- Holds a breaker's charged cam shaft until a closing command draws the hook aside.
- Datum: the hook's pivot, an 11.9 mm shaft; y to the rear, z up. Sleeves leave 4.2 mm of width.
- It holds an 11 mm roller at y 7, z −52.4, which pulls almost straight down with up to 1.5 kN. The roller travels at 22 mm radius round a shaft at y 28, z −46. Once let go it stops at y 14.5, z −63.3, and the hook must be able to swing back beside it.
- At rest the hook leans on the rear of a 5.8 mm stud at y 2, z 24.
- A spring, 6.5 outside and 0.6 wire, presses its upper arm forward at y −5.5, z 56.
- To release, a 3 mm pin at y −14, z 69 pulls to the rear and 18 degrees upward. The hook may turn 8 degrees.
- 3,000 a year.

The roller pulls nearly through the pivot, so it hardly turns the hook, and a flat lever will do. It is 4 mm thick, to run between the sleeves with 0.2 mm of play, with a 12 mm bore.

The lower arm ends in a tooth 7 mm deep, with a 2 mm radius in its corner. Shear is 1500/(7 x 4) = 54 MPa, but bending governs: the roller bears 7.6 mm from the corner, which makes 1500 x 7.6/(4 x 7²/6) = 349 MPa. The tooth reaches only 1 mm past the roller's centre. Eight degrees at 58 mm moves it 8 mm, which clears the roller completely. The arm is cut back to 28 mm round the cam shaft, because the roller sweeps 27.5. That leaves it 10.9 mm wide, with its middle 11.6 mm in front of the line of pull, so it bends as well: 1500/(10.9 x 4) + 1500 x 11.6/(4 x 10.9²/6) = 254 MPa. The core of the case-hardened steel yields at about 600 MPa, so tooth and arm both hold.

The upper arm passes behind the stud, which is its stop. It carries a small tongue that centres the spring, and ends in a head with a tooth for the release pin.

Roller and pin both rub on edges, so the hook is laser-cut from 16MnCr5 and case-hardened, and its bore is ground.

The part in build123d (millimetres):

```python
"""Closing hook. Its spring holds it against the flag stud; only the claw's pin, dropped before the tooth on its head, can draw it off the cam's roller."""

import math
from build123d import *

def polar(centre, radius, angle):
    return centre[0] + radius * math.cos(math.radians(angle)), centre[1] + radius * math.sin(math.radians(angle))


def bearing(start, end):
    return math.degrees(math.atan2(end[1] - start[1], end[0] - start[0]))


def turned(point, centre, angle):
    return polar(centre, math.dist(centre, point), bearing(centre, point) + angle)


ZERO = (0, 0)
PIVOT_D = 12
TRIP_PIVOT = (50, 232)
DRIVE_PIVOT = (22, 176)
CHARGE = (50, 130)
CHARGED = 325
HOOK_PIN_CHARGED = polar(CHARGE, 22, 197)
HOOK_ROLLER_R = 5.5
HOOK_PIN = turned(HOOK_PIN_CHARGED, CHARGE, -CHARGED)
HOOK_SEAT = (16.5, TRIP_PIVOT[1])
CLAW_PIVOT = (33, 253)
CLAW_PIN = (8, 245)
FLAG_PIVOT = (24, 200)
FLAG_STUD_D = 5.8


def from_pivot(point, pivot):
    return point[0] - pivot[0], point[1] - pivot[1]


def outline(*points, r=0):
    """A polygon; a third number at a corner, or r for all of them, rounds it."""
    area = sum(a[0] * b[1] - a[1] * b[0] for a, b in zip(points, points[1:] + points[:1]))
    with BuildSketch(mode=Mode.PRIVATE) as sketch:
        Polygon(*[p[:2] for p in (points if area > 0 else points[::-1])], align=None)
        for p in points:
            if radius := p[2] if len(p) > 2 else r:
                fillet(sketch.vertices().sort_by_distance((*p[:2], 0))[0], radius)
    return sketch.sketch


def discs(d, *centres):
    with BuildSketch(mode=Mode.PRIVATE) as sketch:
        with Locations(*centres or [ZERO]):
            Circle(d / 2)
    return sketch.sketch


def link(a, b, radius_a, radius_b=None):
    """Two circles and their tangents: a link, an arm or a slot."""
    radius_b = radius_b or radius_a
    way, spread = bearing(a, b), math.degrees(math.acos((radius_a - radius_b) / math.dist(a, b)))
    with BuildSketch(mode=Mode.PRIVATE) as sketch:
        with BuildLine():
            ThreePointArc(*[polar(a, radius_a, way + k) for k in (spread, 180, -spread)])
            ThreePointArc(*[polar(b, radius_b, way + k) for k in (-spread, 0, spread)])
            for k in (spread, -spread):
                Line(polar(a, radius_a, way + k), polar(b, radius_b, way + k))
        make_face()
    return sketch.sketch


def sector(radius, start, end, centre=ZERO):
    with BuildSketch(mode=Mode.PRIVATE) as sketch:
        with BuildLine():
            CenterArc(centre, radius, start, end - start)
            Polyline(polar(centre, radius, end), centre, polar(centre, radius, start))
        make_face()
    return sketch.sketch


def pad(axis, start, end, *sketches, draft=0, r=0, mode=Mode.ADD):
    """Extrudes sketches along an axis; with draft they narrow from start to end, and r rounds the end."""
    plane = {"x": Plane.YZ.offset(start), "y": Plane.XZ.offset(-start), "z": Plane.XY.offset(start)}[axis]
    depth = start - end if axis == "y" else end - start
    bases = [face if face.normal_at().Z > 0 else -face for sketch in sketches for face in sketch.faces()]
    prisms = [Solid.extrude(face, (0, 0, abs(depth))) for face in bases]
    if draft:
        prisms = [prism.draft(prism.faces().sort_by(Axis.Z)[1:-1], Plane.XY, draft) for prism in prisms]
    if r:
        prisms = [prism.fillet(r, prism.faces().sort_by(Axis.Z)[-1].edges()) for prism in prisms]
    add([plane * (prism if depth > 0 else prism.mirror(Plane.XY)) for prism in prisms], mode=mode)


def cut(axis, start, end, *sketches, draft=0, r=0):
    pad(axis, start, end, *sketches, draft=draft, r=r, mode=Mode.SUBTRACT)


def at_claw(along, across):
    return polar(polar(from_pivot(CLAW_PIN, DRIVE_PIVOT), along, pull), across, pull + 90)

pin, pull = from_pivot(HOOK_PIN_CHARGED, DRIVE_PIVOT), bearing(CLAW_PIN, CLAW_PIVOT)
reach, way, back = math.hypot(*pin) + HOOK_ROLLER_R, bearing(ZERO, pin), FLAG_PIVOT[0] + FLAG_STUD_D / 2 + 4
arm = [from_pivot(p, DRIVE_PIVOT) for p in (DRIVE_PIVOT, (back, 195), (back, 204), (13, 225), (13, 238))]
seat, radii, (neck_y, neck_z), crown = from_pivot(HOOK_SEAT, DRIVE_PIVOT), (6, 4, 4, 3.5, 3.5), arm[-1], math.hypot(*at_claw(1.9, 2.1))
head = outline((neck_y - 3.5, neck_z), (*at_claw(-3, -1.55), 0.6), (*at_claw(1.9, -1.55), 0.8), at_claw(1.9, 5), polar(ZERO, crown + 3, 88), (neck_y + 3.5, neck_z)) & discs(2 * crown)
with BuildPart() as hook:
    pad("x", -2, 2, link(ZERO, polar(ZERO, reach + 1.6, way - 13), 10, 5.5))
    cut("x", -2, 2, discs(2 * (math.dist(CHARGE, HOOK_PIN) + HOOK_ROLLER_R) + 1, from_pivot(CHARGE, DRIVE_PIVOT)))
    pad("x", -2, 2, sector(reach + 7, way - 13, way + 1) - discs(2 * reach) - discs(2 * HOOK_ROLLER_R + 1.2, from_pivot(HOOK_PIN, DRIVE_PIVOT)))
    fillet(hook.edges().filter_by(Axis.X).sort_by_distance((0, *polar(ZERO, reach, way - 7.5)))[0], 2)
    pad("x", -2, 2, *[link(*stretch) for stretch in zip(arm, arm[1:], radii, radii[1:])], link(seat, (seat[0] + 2, seat[1]), 1.2), head)
    cut("x", -2, 2, discs(PIVOT_D))

result = hook.part
```
